This is the worktop of a drinks kiosk, wiped daily and splashed with juice and spirits; 20 a year. Measured from the robot arm's upright axis, with y to the rear, the frame leaves x ±480 and y −400 to 560. Cross rails 40 mm wide carry the deck at y −360, −130, 452 and 520. The assembled arm is lowered through it: a foot 190 mm square, and a box whose fittings reach y 211. An M20 drain passes at (−313, −315), an 8 mm hose at (−299, −263) and a cable at (371, 390). Fittings need M4 threads, with no loose nuts below, at (±112, −90), (±112, 190), (−440 and −200, −330 and −195) and (309, −315 and −265). A glass rack takes M5 screws into the rail at x 151, 301 and 451, y 452, and an M4 earth stud at (411, 486).

Stainless 304 stands acid juice where the black powder coat gets scratched. Round the earth stud's hole the underside is masked from the coat, 15 mm across, so that the stud's toothed washer meets bare metal. The deck is a 2 mm sheet, laser-cut, and 958 mm square once its two sides are folded down; the 1 mm left at each edge is filled with silicone.

The opening for the arm is 198 by 314 mm. That clears the foot and the box's fittings by 4 mm.

Ten 5.4 mm holes take blind self-clinching M4 nuts. They hold in thin stainless sheet, let the fittings be screwed down from above, and don't leak. Hose and cable pass 16 mm holes with grommets. Six M5 screws, three each into the first and last rails, hold the sheet down.

Between the second and third rails it spans 542 mm and will give under a hand. Flat side edges would lie on nothing there: 100 N on a strip 270 mm wide bends it about 2 mm if the rails hold its ends stiffly, and 10 mm if they don't. Either tears a 1 mm silicone joint, and spills then run into the cabinet, where the mains wiring is. So both sides are folded down 30 mm between these rails, over a length of 538 mm, which leaves 2 mm to each rail. The edge is then as stiff as a 30 x 30 x 2 mm angle, and 100 N bends it about 0.2 mm even if its ends turn freely. The 4 mm notches at the ends of the folds are filled with silicone too. The rack is screwed to the third rail, not to this span.

The model, in CadQuery:

```python
"""Deck."""

import math
import cadquery as cq

CLEAR = {3: 3.4, 4: 4.5, 5: 5.5, 6: 6.6, 8: 9, 10: 11}


def grid(us, vs):
    return [(u, v) for u in us for v in vs]


FOOT = 190
BOX_REAR = -180
PROFILE = 40
SPAN = 960  # between posts
FRONT_Y = -420
DECK_RAILS_Y = (-360, -130, 452, 520)
DECK_T, DECK_SCREWS = 2, grid((-380, 0, 380), DECK_RAILS_Y[::3])
DECK_FOLD = 30  # depth of the sides' folds, which stiffen the long span
COLLAR_SCREWS, CLINCH_NUT = [(112, -90), (112, 190)], 5.4
STATION_X = (-460, -180)
STATION_Y = (-360, -122)
THROAT_AT = (-299, -263)
DRAIN_AT = (-313, -315)
DRAIN_D = 20
STATION_FOOT = 195
STATION_SCREWS = grid((STATION_X[0] + 20, STATION_X[1] - 20), (STATION_Y[0] + 30, STATION_Y[0] + STATION_FOOT - 30))
RACK_X = 301
RACK_Y = 230
RACK = (376, 200, 72)
RACK_SCREWS, RACK_BOND = grid((-150, 0, 150), (RACK[1] + 22,)), (110, RACK[1] + 56)  # the earth stud passes rack and deck
STAND_AT = (249, -290)
STAND_SCREWS = grid((60,), (-25, 25))
GROMMET = 16
DECK_GROMMETS = [THROAT_AT, (RACK_X + 70, RACK_Y + 160)]


def shifted(spots, by):
    return [(u + by[0], v + by[1]) for u, v in spots]


SIDE_START = FRONT_Y + PROFILE / 2
RACK_ORIGIN = (RACK_X, RACK_Y)
RACK_FEET = shifted(RACK_SCREWS, RACK_ORIGIN)  # over the third deck rail
DECK_BOND = shifted([RACK_BOND], RACK_ORIGIN)  # round it the underside is masked from the coat, 15 across
DECK_NUTS = [(way * x, y) for way in (1, -1) for x, y in COLLAR_SCREWS] + STATION_SCREWS + shifted(STAND_SCREWS, STAND_AT)

half, well = SPAN / 2 - 1, FOOT / 2 + 4
low, high = DECK_RAILS_Y[1] + PROFILE / 2, DECK_RAILS_Y[2] - PROFILE / 2  # the rail faces that the folds hang between
fold_length = high - low - 4
bend = half - 2 * DECK_T  # where the bends begin; their inside radius is one thickness

well_rear = 35 - BOX_REAR
opening = (
    cq.Workplane("XY")
    .moveTo(0, (well_rear - well) / 2)
    .rect(2 * well, well_rear + well)
    .extrude(DECK_T)
    .edges("|Z")
    .fillet(10)
)

deck = (
    cq.Workplane("XY")
    .moveTo(0, SIDE_START + SPAN / 2)
    .rect(2 * half, SPAN - 2)
    .extrude(DECK_T)
    .edges("|Z")
    .fillet(3)
    .cut(opening)
)

# notches at the ends of the folds
deck = deck.cut(cq.Workplane("XY").pushPoints(grid((-half, half), (low, high))).rect(10, 4).extrude(DECK_T))
# room for the bends
deck = deck.cut(
    cq.Workplane("XY")
    .pushPoints([(-half, (low + high) / 2), (half, (low + high) / 2)])
    .rect(4 * DECK_T, fold_length)
    .extrude(DECK_T)
)

for d, spots in (
    (CLEAR[5], DECK_SCREWS + RACK_FEET),
    (CLEAR[4], DECK_BOND),
    (GROMMET, DECK_GROMMETS),
    (DRAIN_D + 0.4, [DRAIN_AT]),
    (CLINCH_NUT, DECK_NUTS),
):
    deck = deck.cut(cq.Workplane("XY").pushPoints(spots).circle(d / 2).extrude(DECK_T))

# the sides' folds
diagonal = math.sqrt(0.5)
fold = (
    cq.Workplane("XZ", origin=(0, low + 2, 0))
    .moveTo(bend, 0)
    .lineTo(bend, DECK_T)
    .threePointArc((bend + 2 * DECK_T * diagonal, -DECK_T + 2 * DECK_T * diagonal), (half, -DECK_T))
    .lineTo(half, DECK_T - DECK_FOLD)
    .lineTo(half - DECK_T, DECK_T - DECK_FOLD)
    .lineTo(half - DECK_T, -DECK_T)
    .threePointArc((bend + DECK_T * diagonal, -DECK_T + DECK_T * diagonal), (bend, 0))
    .close()
    .extrude(-fold_length)
    .faces("<Z")
    .edges("|X")
    .fillet(3)
)

result = deck.union(fold).union(fold.mirror("YZ"))
```
